In a shockwave handpiece a 3.2 g steel projectile, 6 mm across, strikes a pin at up to 21 m/s, 21 times a second. The pin passes the blow to a plastic tip on the skin. Design the pin, 300 a year.

Distances run from the struck face, along the axis:

- 3 to 7 mm: barrel mouth, 5.6 mm bore.
- 7 to 15.3: barrel bore, 16.1 mm.
- 15.3 to 23.7: a chamber 20.6 mm across. Two O-rings, 16 × 2, hold the pin endwise here, each squeezed to 1.7 mm.
- 23.7 to 31: nose bore, 16.1 mm.
- From 35: the tip, threaded M10×1.5 as far as 59.5, with an 8.5 mm bore from there to its end. Its floor at 67 must bear on the pin.

Users change the tip with a spanner on the pin, in the gap between nose and tip. Gel and disinfectant get in.

Repeated steel-on-steel blows decide the material: 420 stainless, turned, milled and hardened through to 52 HRC, which also stands the disinfectant. I estimate 960 MPa on the struck stem and 1,250 at its root, against a yield of about 1,400. Endurance is still to be tested.

The stem is 5.3 mm across, to pass the 5.6 mm mouth. It runs into the 15.8 mm body with a 3 mm radius, since a sharp corner there would start a crack.

A 20 mm flange, 5 mm thick, floats between the O-rings: 8.4 − 2 × 1.7 = 5.

Below it the shoulder stops 0.3 mm short of the tip, so the tip seats on the pin's end and not on the shoulder. The thread begins after a round relief 3 mm wide, again to spare the corner. Two flats, 13 mm apart, fill the gap under the nose for the spanner. They are 3.7 mm high, so it must be a thin spanner, 3 mm thick: an ordinary one has 5 mm or more and doesn't go in.

The model, in build123d:

```python
"""Transmitter: the pin. Its axis is z, with the struck face up, at z = -194; the brief's distances run down from there."""

from build123d import *

NOSE_END = -225
TIP_TOP = -229
TIP_END = -264
ANVIL = -194
BARREL_END = -209.3
TIP_THREAD = 20
SPANNER_FLATS = 13
ANVIL_D = 5.3
ANVIL_LENGTH, ANVIL_ROOT = 11, 3
STRIKE_D, TIP_FLOOR, TIP_GAP, TIP_RELIEF = 8, 3, 0.3, 3  # the transmitter's end, the tip's wall before it, the gap at its shoulder, its thread's round relief


def outline(*corners, plane=Plane.XZ):
    """A closed sketch through corners (u, v); a third number chamfers that corner, a negative one rounds it."""
    with BuildSketch() as sketch:
        with BuildLine():
            Polyline(*[c[:2] for c in corners], close=True)
        make_face()
        for u, v, size in (c for c in corners if len(c) > 2):
            corner = sketch.vertices().sort_by_distance((u, v, 0))[0]
            chamfer(corner, size) if size > 0 else fillet(corner, -size)
    return plane * sketch.sketch


def turn(*corners, axis=Axis.Z, plane=Plane.XZ, mode=Mode.ADD):
    """Revolves a half section, given as (radius, height)."""
    revolve(outline(*corners, plane=plane), axis, mode=mode)


def block(xs, ys, zs, mode=Mode.ADD):
    with Locations((sum(xs) / 2, sum(ys) / 2, sum(zs) / 2)):
        Box(abs(xs[1] - xs[0]), abs(ys[1] - ys[0]), abs(zs[1] - zs[0]), mode=mode)


RING_ROOM, FLANGE_T = 1.7, 5  # for the transmitter's O-rings, and its flange between them

top, shoulder, thread_top, end = BARREL_END - RING_ROOM, TIP_TOP + TIP_GAP, TIP_TOP + TIP_GAP - TIP_RELIEF, TIP_END + TIP_FLOOR
with BuildPart() as transmitter:
    turn((0, ANVIL), (ANVIL_D / 2, ANVIL, 0.3), (ANVIL_D / 2, ANVIL - ANVIL_LENGTH, -ANVIL_ROOT), (7.9, ANVIL - ANVIL_LENGTH, 0.5), (7.9, top, -0.5), (10, top, 0.3), (10, top - FLANGE_T, 0.3), (7.9, top - FLANGE_T, -0.5),
         (7.9, shoulder, 0.3), (5, shoulder), (5, thread_top - TIP_THREAD + 1), (STRIKE_D / 2, thread_top - TIP_THREAD, -1), (STRIKE_D / 2, end, 0.3), (0, end))
    with BuildSketch(Plane.XZ) as relief:
        SlotCenterPoint((9, shoulder - TIP_RELIEF / 2), (STRIKE_D / 2 + TIP_RELIEF / 2, shoulder - TIP_RELIEF / 2), TIP_RELIEF)
    revolve(relief.sketch, Axis.Z, mode=Mode.SUBTRACT)
    for side in (-1, 1):  # a spanner holds it while the tip is changed
        block((side * SPANNER_FLATS / 2, side * 9), (-9, 9), (shoulder, NOSE_END), Mode.SUBTRACT)

result = transmitter.part
```
